Two driven wheels steer a small floor robot by swivelling together, and this body carries their axle. Datum: swivel axis, floor z 0. It turns on a rotating steel shaft, Ø3.5 mm down to z 22.2 and Ø2 mm on to z 16. A pinion, Ø7 mm, sits on the shaft from z 18.8 to 22.2 and must be fitted from the side. The axle lies across at z 13, Ø2 mm at its bearings, and enters from below. It carries a gear that the pinion drives: a toothed disc of Ø16.1 mm between y −5 and −2.55, pitch radius 7 mm, on a hub of Ø5 mm between y −5.4 and 0; the wheels' inner faces are at y ±7.6. A cap closes the underside at z 6.8 with screws at x ±12.6. Up to 9 N passes upward into an acetal pad at z 26.5, and the tyres pull with up to 4.6 N. All must swing within Ø40 mm. 100,000 a year.

The wheels pull at floor level, well below the swivel bearings, so these must lie as far apart as the pinion allows. I put one above it, Ø3.62 mm and 4 mm long, and one in a shelf below it. With 4.6 N at the floor, the pinion pushes the gear the same way with 4.6 × 13 / 7 = 8.5 N at z 20. The lower one then takes (4.6 × 24.5 + 8.5 × 4.5) / 7.25 = 21 N, or about 4 MPa on the Ø2 mm shaft.

A collar of Ø7 mm on top carries the weight. I choose PA6, which runs well on the acetal pad and on greased steel.

The pinion enters through a window between the two bearings, which costs the mould one slide. The axle drops into two round-ended slots that are open below, so gear and wheels can be pressed on beforehand.

The body is 32 × 14.4 mm with 1.6 mm walls. This leaves at least 0.4 mm to each wheel. Behind the gear's hub it leaves 0.16 mm at the bottom and 0.11 mm at the top, as the draft narrows the room upward.

CAD program (build123d, mm):

```python
"""Turret. The main shaft is its kingpin: it runs in the roof above the pinion and in a shelf below it."""

import math
from build123d import *

DRAFT = 1
DEEP_DRAFT = 0.6
PILOT_D = 1.8
BOSS_D = 4.8
SHAFT_D = 2
JOURNAL_PLAY = 0.12
JOURNAL_D = SHAFT_D + JOURNAL_PLAY
RUN_D = SHAFT_D + 0.2
LEAD_IN, INSIDE_R, END_PLAY = 0.3, 0.7, 0.3
PINION_FACE = 3.4
KINGPIN_D = 3.5
THRUST_D = 7
THRUST_Z = 26.5
AXLE_Z = 13
TURRET_HALF, TURRET_TOP, TURRET_WALL, TURRET_SCREWS = (16, 7.2), 24.4, 1.6, [(12.6, 0), (-12.6, 0)]
CAP_R = 19.4
CAP_SEAT_Z = 6.8
TURRET_PINION_Z, SHELF_Z, SHELF_HALF, SHELF_REACH = 18.8, 15.9, 3.7, 2.3


def oblong(x0, x1, y0, y1, corner=0):
    with BuildSketch() as plan:
        with Locations(((x0 + x1) / 2, (y0 + y1) / 2)):
            RectangleRounded(abs(x1 - x0), abs(y1 - y0), corner) if corner else Rectangle(abs(x1 - x0), abs(y1 - y0))
    return plan.sketch


def discs(d, points=((0, 0),)):
    with BuildSketch() as plan:
        with Locations(*points):
            Circle(d / 2)
    return plan.sketch


def drafted(plan, z0, z1, lean=DRAFT):
    """A prism with the section plan at z0, which narrows toward z1 by lean degrees a side."""
    way = math.copysign(1, z1 - z0)
    prisms = [Solid.extrude(Pos(0, 0, z0) * face, (0, 0, z1 - z0)) for face in plan.faces()]
    if lean:
        prisms = [p.draft([f for f in p.faces() if abs(f.normal_at().Z) < 0.1], Plane((0, 0, z0), z_dir=(0, 0, way)), lean) for p in prisms]
    return prisms[0] if len(prisms) == 1 else Compound(prisms)


def pad(plan, z0, z1, lean=DRAFT, mode=Mode.ADD):
    add(drafted(plan, z0, z1, lean), mode=mode)


def pocket(plan, z0, z1, lean=DRAFT):
    pad(plan, z0, z1, lean, Mode.SUBTRACT)


def turned(profile, rounded=(), radius=INSIDE_R):
    """The solid of revolution about z of a profile of (r, z) points, rounded at the corners with the given numbers."""
    with BuildPart() as body:
        with BuildSketch(Plane.XZ) as section:
            Polygon(*profile, align=None)
            if rounded:
                fillet([section.vertices().sort_by_distance(profile[k])[0] for k in rounded], radius)
        revolve(axis=Axis.Z)
    return body.part


def across(plan, y0, y1):
    """A section drawn in x and z, extruded from y0 to y1."""
    with BuildPart() as body:
        extrude(Plane.XZ.offset(-y0) * plan, amount=y1 - y0, dir=(0, 1, 0))
    return body.part


def sideways(plan, y0, y1, lean=DEEP_DRAFT):
    """The room of a slide: a section drawn in x and z at y0, which widens toward y1."""
    return Rot(90, 0, 0) * drafted(plan, -y0, -y1, -lean)


def bore(d, z0, z1, points=((0, 0),), lead=LEAD_IN, lean=0):
    """Cored holes from their mouth at z0 to z1, with a lead-in; they narrow by lean degrees a side."""
    way, end = math.copysign(lead, z1 - z0), d / 2 - abs(z1 - z0) * math.tan(math.radians(lean))
    with Locations(*points):
        add(turned([(0, z0), (d / 2 + lead, z0), (d / 2, z0 + way), (end, z1), (0, z1)]), mode=Mode.SUBTRACT)


def turret_plan(grow=0):
    return oblong(-TURRET_HALF[0] - grow, TURRET_HALF[0] + grow, -TURRET_HALF[1] - grow, TURRET_HALF[1] + grow, 4 + grow)


def turret_form():
    with BuildPart() as form:
        pad(turret_plan(), CAP_SEAT_Z, TURRET_TOP, DEEP_DRAFT)
        pad(discs(THRUST_D), TURRET_TOP, THRUST_Z, 0)  # thrust collar
        bore(KINGPIN_D + JOURNAL_PLAY, THRUST_Z, TURRET_PINION_Z + PINION_FACE)
    return form.part


def pinion_window():
    """The pinion's room between the turret's two bearings, open toward +y."""
    return sideways(oblong(-SHELF_HALF - 0.1, SHELF_HALF + 0.1, TURRET_PINION_Z - END_PLAY, TURRET_PINION_Z + PINION_FACE + END_PLAY), -SHELF_REACH - 0.05, 30)


roof = TURRET_PINION_Z + PINION_FACE + END_PLAY
with BuildSketch() as seat:
    with Locations((0, AXLE_Z - 0.1)):
        Circle(RUN_D / 2)
    Polygon((-1.3, CAP_SEAT_Z), (1.3, CAP_SEAT_Z), (RUN_D / 2, AXLE_Z - 0.1), (-RUN_D / 2, AXLE_Z - 0.1), align=None)
with BuildPart() as turret:
    with BuildPart(mode=Mode.PRIVATE) as room:
        pad(turret_plan(-TURRET_WALL), CAP_SEAT_Z, roof, DEEP_DRAFT)
        pocket(oblong(-SHELF_HALF, SHELF_HALF, -SHELF_REACH, TURRET_HALF[1]), roof, SHELF_Z, DEEP_DRAFT)
        pocket(discs(BOSS_D + 0.4, TURRET_SCREWS), roof, CAP_SEAT_Z, DEEP_DRAFT)
    add(turret_form())
    add(room.part, mode=Mode.SUBTRACT)
    add(pinion_window(), mode=Mode.SUBTRACT)
    pocket(discs(JOURNAL_D), SHELF_Z, TURRET_PINION_Z, 0)
    bore(PILOT_D, CAP_SEAT_Z, roof, TURRET_SCREWS, lean=DEEP_DRAFT)
    add(across(seat.sketch, -CAP_R, CAP_R), mode=Mode.SUBTRACT)

result = turret.part
```
